- Four of these carry a 375 g walking toy, two in each boot; that makes 800,000 a year, all alike.
- The front one in each boot must turn forward only. A pawl drops on it by its own weight.
- Datum: the middle of the roller's length, on its axle.
- Axle: fixed steel pin, 2 mm.
- Cheeks of the boot: 16.6 mm apart, centred.
- Rubber tyre: 10 mm wide, centred, 7.6 mm bore when free, 13 mm outside. It must not creep toward the pawl.
- Pawl: its finger works from 5.8 to 8 mm on one side, at a radius of 4.1 to 5 mm. It pivots 9.5 mm behind the axle and 6.5 mm above it.
- Backward slip before the pawl catches: under 3 mm at the tyre.
- Worst push at the tyre: 15 N.

Less than 3 mm of slip on a 13 mm tyre sets the ratchet. Sixteen teeth give π × 13/16 = 2.55 mm. Each has a steep face 0.9 mm high, and at the worst push the pawl bears on it with about 15 × 6.5/4.5 = 22 N. Over 1.8 mm of shared width that is some 13 MPa, which acetal takes. It also runs well on a steel pin.

The ratchet is moulded in one with the drum, on one side only. Its 10 mm diameter makes a shoulder that keeps the tyre off the pawl. The drum tapers from 8.2 to 8.0 mm, so the tyre is stretched at least 0.35 mm.

A slimmer hub runs on to 16 mm overall and stands 0.4 mm past the teeth, so smooth plastic rubs on the cheek. The bore is 2.2 mm in the middle and opens slightly toward both ends, where two core pins withdraw.

CAD program (OpenSCAD, mm):

```openscad
// Roller.

$fn = 96;

DRAFT = 0.7;  // degrees, on the drum
PIN_DRAFT = 0.6;  // degrees, on the bore's core pins
RUN = 0.2;
TYRE_W = 10;
ROLLER_D = 8;
ROLLER_L = 16;
AXLE_D = 2;
RATCHET_TEETH = 16;
RATCHET_R = 5;
RATCHET_ROOT_R = 4.1;
RATCHET_PHASE = 17;

pitch = 360 / RATCHET_TEETH;
eps = 0.01;

// A round along x, of diameter d at start. It narrows by draft on the way to end.
module rod(d, start, end, draft = 0) {
    length = abs(end - start);
    translate([start, 0, 0])
        rotate([0, end > start ? 90 : -90, 0])
            cylinder(r1 = d / 2, r2 = d / 2 - length * tan(draft), h = length);
}

// A bore along x that two core pins form from its ends; it is d in the middle.
module waisted(d, length) {
    reach = length / 2 + eps;
    mouth_r = d / 2 + reach * tan(PIN_DRAFT);
    rotate([0, 90, 0])
        rotate_extrude()
            polygon([[0, -reach], [mouth_r, -reach], [d / 2, 0], [mouth_r, reach], [0, reach]]);
}

// (y, z) at an angle from the top toward the heel.
function polar(r, angle) = [r * sin(angle), r * cos(angle)];

module ratchet() {
    teeth = [
        for (k = [0 : RATCHET_TEETH - 1])
            let (a = RATCHET_PHASE + k * pitch)
                each [polar(RATCHET_R, a - 3), polar(RATCHET_R, a), polar(RATCHET_ROOT_R, a)]
    ];
    translate([TYRE_W / 2, 0, 0])
        rotate([90, 0, 90])
            linear_extrude((ROLLER_L - TYRE_W) / 2 - 0.4)
                polygon(teeth);
}

difference() {
    union() {
        // the drum runs on into the ratchet by eps
        rod(ROLLER_D + 0.2 + 2 * eps * tan(DRAFT), TYRE_W / 2 + eps, -TYRE_W / 2, DRAFT);
        rod(6, ROLLER_L / 2, -ROLLER_L / 2, 1);
        ratchet();
    }
    waisted(AXLE_D + RUN, ROLLER_L);
}
```
